At the compressor's inlet, returning helium and a trickle of recovered oil have to meet. Design the fitting that joins them; it rides on the compressor's inlet stub.

Datum is the centre of the stub's end, with x away from the compressor and z up. The stub is 12.7 mm across and may be overlapped by 10 mm. The gas pipe, also 12.7 mm, comes down at x = 13 and ends at z = 10. A 6.35 mm oil pipe comes down at x = 40, ends at z = 10, and has a strainer above it from z = 24.

Oil arrives at 260 psig and must reach the gas, at 70 psig, only through a screwed-in jet: M5, 7 mm of thread, head 7 mm across flats and 5 mm high. Its fine hole can't stand heat or flux, so it goes in after the pipes are joined. An M14 x 1.5 plug, 12 mm long, on a copper ring 14 x 18 x 1.5 mm closes that access. 300 a year.

All passages are straight drillings in one piece of sawn bar, 70 x 22 x 32 mm. Brass C360 drills and taps easily and can be brazed to the pipes.

Stub, jet and plug share one axis. At one end is a 12.8 mm socket for the stub, then an 11 mm gas passage. From the other end a 12 mm chamber runs in 32 mm. The wall between them is tapped M5 for the jet, so the jet can be screwed in through the plug's opening once brazing is over. Oil enters the chamber between plug and jet.

The top lies 20 mm above the axis: 10 mm of socket for the gas pipe, 4.5 mm of metal and 5.5 mm to the passage's centre. That also stays 4 mm below the strainer. Each pipe has a socket with 0.1 mm of play, over a narrower hole that stops it.

The width of 22 mm gives the 18 mm copper ring a full face, and leaves 4 mm of wall beside the M14 thread.

CAD program (build123d, mm):

```python
"""Suction block. Returning gas and the recovered oil meet in it."""

import math
from build123d import *

UP = (0, 0, 1)
REAR = (0, 1, 0)
LEFT = (-1, 0, 0)
RIGHT = (1, 0, 0)
HALF_INCH, THREE_EIGHTHS, QUARTER, CAPILLARY = (12.7, 0.9, 26), (9.53, 0.8, 20), (6.35, 0.8, 13), (3.18, 0.7, 10)
BRAZE_PLAY = 0.1
SOCKET = 10
PASSAGE = {HALF_INCH: 9.5, THREE_EIGHTHS: 8, QUARTER: 5, CAPILLARY: 2.5}  # drilled under a tube's socket
M5 = (5, 0.8)
M14 = (14, 1.5)
DRILL_POINT = 140
LEAD_IN = 0.3
SUCTION_X = 13
SUCTION_L = 60
BLOCK_W, BLOCK_H, BLOCK_TOP = 22, 32, 20
JET_CAVITY, JET_INLET, JET_WALL = 32, 20, 9  # from the plug's face to the jet's seat and to the strainer's socket; the wall that the jet screws into
GALLERY_D = 10
CAVITY_D = 12
PORT_THREAD = 13


def at(x, y, z, axis=UP, across=None):
    """A place whose z points along axis and whose x points along across."""
    return Location(Plane((x, y, z), x_dir=across or (REAR if axis[0] else RIGHT), z_dir=axis))


def along(places, z):
    """The same places, moved z along their own axes."""
    return [place * Pos(0, 0, z) for place in places]


def rod(d, z0, z1, places=((0, 0),), mode=Mode.ADD):
    with Locations(*places), Locations((0, 0, (z0 + z1) / 2)):
        Cylinder(d / 2, abs(z1 - z0), mode=mode)


def bore(d, z0, z1, places=((0, 0),)):
    rod(d, z0, z1, places, Mode.SUBTRACT)


def drill_tip(d):
    return d / 2 / math.tan(math.radians(DRILL_POINT / 2))


def tap_drill(size):
    return round(size[0] - size[1] + 0.02, 1)


def socket_drill(size):
    """The stock drill that leaves a tube its brazing gap."""
    return round((size[0] + BRAZE_PLAY) * 20) / 20


def drilled(d, depth, mouths):
    """Holes that end in the drill's point. The z of a mouth points out of the metal."""
    bore(d, -depth, 0, mouths)
    with Locations(*along(mouths, -depth)):
        Cone(0, d / 2, drill_tip(d), align=(Align.CENTER, Align.CENTER, Align.MAX), mode=Mode.SUBTRACT)


def counterbored(d, depth, mouths):
    """Holes with a lead-in and a flat floor."""
    bore(d, -depth, 0, mouths)
    with Locations(*along(mouths, -LEAD_IN / 2)):
        Cone(d / 2, d / 2 + LEAD_IN, LEAD_IN, mode=Mode.SUBTRACT)


def tapped(size, depth, mouths):
    drilled(tap_drill(size), round(depth + 3 * size[1] + 0.3), mouths)
    counterbored(size[0], depth, mouths)


def block(width, length, z0, z1, places=((0, 0),), mode=Mode.ADD):
    with Locations(*places), Locations((0, 0, (z0 + z1) / 2)):
        Box(width, length, abs(z1 - z0), mode=mode)


STUB_MOUTH, SUCTION_MOUTH = at(-SOCKET, 0, 0, LEFT), Pos(SUCTION_X, 0, BLOCK_TOP)


def jet_mouths(length):
    """Of a jet block's plug and of its strainer."""
    return at(length, 0, 0, RIGHT), Pos(length - JET_INLET, 0, BLOCK_TOP)


def jet_block(length):
    """From the end of the compressor's stub. Strained oil enters between plug and jet; the jet is screwed in once the brazing is done."""
    plug, inlet = ([mouth] for mouth in jet_mouths(length))
    block(SOCKET + length, BLOCK_W, BLOCK_TOP - BLOCK_H, BLOCK_TOP, [((length - SOCKET) / 2, 0)])
    counterbored(socket_drill(HALF_INCH), SOCKET, [STUB_MOUTH])
    drilled(GALLERY_D + 1, SOCKET + length - JET_CAVITY - JET_WALL, [STUB_MOUTH])
    tapped(M14, PORT_THREAD, plug)  # M14 x 1.5
    bore(CAVITY_D, -JET_CAVITY, 0, plug)
    bore(M5[0], -JET_CAVITY - JET_WALL, 0, plug)  # M5
    drilled(PASSAGE[QUARTER], BLOCK_TOP, inlet)
    return inlet


with BuildPart() as tee:
    counterbored(socket_drill(QUARTER), SOCKET, jet_block(SUCTION_L))
    counterbored(socket_drill(HALF_INCH), SOCKET, [SUCTION_MOUTH])
    drilled(PASSAGE[HALF_INCH], BLOCK_TOP, [SUCTION_MOUTH])

result = tee.part
```
